Under a hose-carrying multicopter, a water block and a lance support must hang 95 mm below a flat tray. From the centre of the block's top face (x right, y forward, mm), the block has M6 threads at (±28, ±20), and the lance support M5 threads at (±40, 174.3) on the same level. The tray takes M6 screws from below at x ±76, y −57.5, 57.5 and 166. The hose pulls the block down with 1,000 N, and the jet pushes it back with 315 N. A snagged hose may pull 2,900 N once; the piece may then bend but must not let go. It is always wet. Forty are made a year.

Both hanging parts sit on one level and the tray on another, so a top-hat channel joins them in one bent piece. Its floor is 116 mm wide and 262 mm long. Flanges turn outward at the top, where their screws can be reached from below.

The floor's bending sets the thickness. Each side takes 500 N, 27 mm from the wall. Spread over some 94 mm of 3 mm sheet, that is about 96 MPa, half of what 5052-H32 stands before it yields. A snag makes nearly three times as much, and may leave the floor bent. This alloy is ductile and should stretch rather than crack, but that needs a pull test, and the piece is inspected after any snag.

The walls run the whole length, and so stiffen it against the jet's push. Cut and bent sheet needs no tool of its own, and anodising protects it from the water.

The part in build123d (millimetres):

```python
"""Hanger."""

import math
from typing import NamedTuple
from build123d import *

LEAD_IN = 0.5
BAR_D = 20
TOP_BAR_Z = 710
PAD_GAP = 2
RACK_Z = TOP_BAR_Z + BAR_D / 2 + PAD_GAP
LATCH_M = 16
PAN_T = 3
PAN_R = 3
BEAM, BEAM_Y, BEAM_BOLT = (256, 20, 12), (-57.5, 57.5, 166), 119  # bars on top of the tray, which take the hanger's screws: size, places along y, and x of their own bolts
PAN_Z = RACK_Z - BEAM[2]
HANGER_X, HANGER_FLANGE, HANGER_Y = 58, 30, (-72, 190)
HANGER_BOLT = 76
HANGER_BOLTS, BEAM_BOLTS = ([(s * x, y) for s in (1, -1) for y in BEAM_Y] for x in (HANGER_BOLT, BEAM_BOLT))
HANGER_Z = 612
MANIFOLD_Z = 580
MANIFOLD_SCREWS = [(x, y) for x in (-28, 28) for y in (-20, 20)]
PORT = 27
PORT_PITCH = 2
LANCE_DIP = 5
SADDLE_AT = 175
SADDLE_SCREW = 40
PITCH = {3: 0.5, 4: 0.7, 5: 0.8, 6: 1, 8: 1.25, 10: 1.5, 12: 1.75, LATCH_M: 1.5, PORT: PORT_PITCH}
CLEAR = {3: 3.4, 4: 4.5, 5: 5.5, 6: 6.6}
BOTH = (1, -1)
Y = Vector(0, 1, 0)
Z = Vector(0, 0, 1)


def tan(degrees):
    return math.tan(math.radians(degrees))


def point(place, x=0, y=0, z=0):
    return (place * Pos(x, y, z)).position


def facing(at, way):
    """A place whose z points along way: a screw's head, a nut's top."""
    return Plane(origin=at, z_dir=way).location


lance_place = Pos(0, 0, MANIFOLD_Z) * Rot(0, 0, 90) * Rot(0, LANCE_DIP, 0)


class Bored(NamedTuple):
    kind: str  # drill, ream or tap
    at: Vector
    along: Vector
    d: float
    depth: float
    blind: bool = False
    lead_ins: int = 0  # at the mouth, or at both ends

    @property
    def drill_d(self):
        return {"drill": self.d, "ream": round(self.d - 0.2, 1)}.get(self.kind) or round(self.d - PITCH[self.d], 1)

    @property
    def drill_depth(self):
        return self.depth + (2.5 * PITCH[self.d] if self.blind and self.kind == "tap" else 0)


def drilled(at, along, d, depth):
    return Bored("drill", Vector(at), along, d, depth)


def bore(holes):
    """Cuts the holes into the part being built; a blind one ends in the drill's point."""
    cutters = []
    for h in holes:
        r, pilot = h.d / 2, h.drill_d / 2
        floor = [(pilot, h.depth), (pilot, h.drill_depth), (0, h.drill_depth + pilot / tan(59))] if h.blind else [(0, h.depth)]
        mouth = [(r + LEAD_IN, 0), (r, LEAD_IN)] if h.lead_ins else [(r, 0)]
        end = [(r, h.depth - LEAD_IN), (r + LEAD_IN, h.depth)] if h.lead_ins == 2 else [(r, h.depth)]
        face = Face(Wire.make_polygon([(x, 0, z) for x, z in [(0, 0), *mouth, *end, *floor]]))
        cutters.append(facing(h.at, h.along) * Solid.revolve(face, 360, Axis.Z))
    add(cutters, mode=Mode.SUBTRACT)


def folded(points, t, radius, plane):
    """The section of a bent sheet, from the corners of its middle line."""
    with BuildSketch(plane) as sketch:
        with BuildLine():
            FilletPolyline(*points, radius=radius + t / 2)
            offset(amount=t / 2, side=Side.BOTH, kind=Kind.INTERSECTION)
        make_face()
        for end, before in ((points[0], points[1]), (points[-1], points[-2])):
            way = Vector(end) - Vector(before)
            with Locations(Pos(end) * Rot(0, 0, math.degrees(math.atan2(way.Y, way.X)))):
                Rectangle(t, 1.5 * t, align=(Align.MIN, Align.CENTER), mode=Mode.SUBTRACT)
    return sketch.sketch


HANGER_H = PAN_Z - PAN_T - HANGER_Z
SADDLE_Y = point(lance_place, SADDLE_AT).Y
HANGER_FLOOR_HOLES = [(x, y, CLEAR[6]) for x, y in MANIFOLD_SCREWS] + [(s * SADDLE_SCREW, SADDLE_Y, CLEAR[5]) for s in BOTH]

x, mid = HANGER_X - PAN_T / 2, PAN_T / 2
wall = [(HANGER_X + HANGER_FLANGE, HANGER_H - mid), (x, HANGER_H - mid), (x, mid)]
with BuildPart() as hanger:
    extrude(folded(wall + [(-u, v) for u, v in wall[::-1]], PAN_T, PAN_R, Plane.XZ.offset(-HANGER_Y[0])), HANGER_Y[1] - HANGER_Y[0], dir=Y)
    bore([drilled((u, v, PAN_T), -Z, d, PAN_T) for u, v, d in HANGER_FLOOR_HOLES])
    bore([drilled((u, v, HANGER_H), -Z, CLEAR[6], PAN_T) for u, v in HANGER_BOLTS])

result = hanger.part
```
